Two sleeves, one on each side of an air cylinder's piston, plug the covers' outlets near the end of the stroke, so that trapped air brakes the piston. That makes 40,000 a year, and one design should serve both sides.

Datum is the piston's hub face, z toward the cover. The sleeve sits on a 15.96 mm rod seat. It is clamped with 21 kN, plus up to 5 kN of thrust, between the hub and either a rod shoulder that bears out to 24 mm or a 29.9 mm nut flange. A bumper, 3 mm thick with a 27.2 mm hole, lies on the hub face, and the sleeve must hold it there.

With the piston at its stop, the lip of a 34 mm cushion seal is at z = 7, and on the nut's side the cover's pocket, at least 34.9 mm wide, ends at z = 54. Nut and rod end need 15.5 mm of that. Braking should last 20 mm or more.

The pocket allows 54 - 15.5 = 38.5 mm. The sleeve is 37 mm long, which leaves 1.5 mm at the end wall. Its 34 mm cylinder runs to z = 33, so the seal's lip rides on it for the last 33 - 7 = 26 mm of travel.

The last 4 mm taper to 31 mm and lead the sleeve into the seal without cutting the lip. At the piston's end a neck, 27 mm wide and 3 mm long, passes through the bumper, and the 34 mm shoulder above it holds the bumper down.

The tightest bearing face is on the rod's shoulder, from the 17 mm bore chamfer out to 24 mm, or 225 mm². At 21 + 5 = 26 kN it carries 116 MPa, less than half the yield of 6061-T6 aluminium.

The sleeve is turned and reamed from bar in one chucking, so the outside runs true to the bore; the neck end follows.

CAD program (CadQuery, mm):

```python
"""Cushion sleeve. One on each side of the piston; its shoulder traps the bumper."""

import cadquery as cq

EDGE = 0.5  # usual chamfer
BUMPER_T = 3
CUSHION_D, CUSHION_L, CUSHION_ROOT, CUSHION_TIP, CUSHION_NOSE = 34, 37, 27, 31, 4
STUB_D = 16


def half_section(*points):
    """A closed profile through (diameter, z) points, to revolve about the z axis."""
    return cq.Workplane("XZ").polyline([(d / 2, z) for d, z in points]).close()


sleeve = half_section(
    (STUB_D + 2 * EDGE, 0),
    (CUSHION_ROOT, 0),
    (CUSHION_ROOT, BUMPER_T),
    (CUSHION_D, BUMPER_T),
    (CUSHION_D, CUSHION_L - CUSHION_NOSE),
    (CUSHION_TIP, CUSHION_L),
    (STUB_D + 2 * EDGE, CUSHION_L),
    (STUB_D, CUSHION_L - EDGE),
    (STUB_D, EDGE),
).revolve(360, (0, 0, 0), (0, 1, 0))

result = sleeve
```
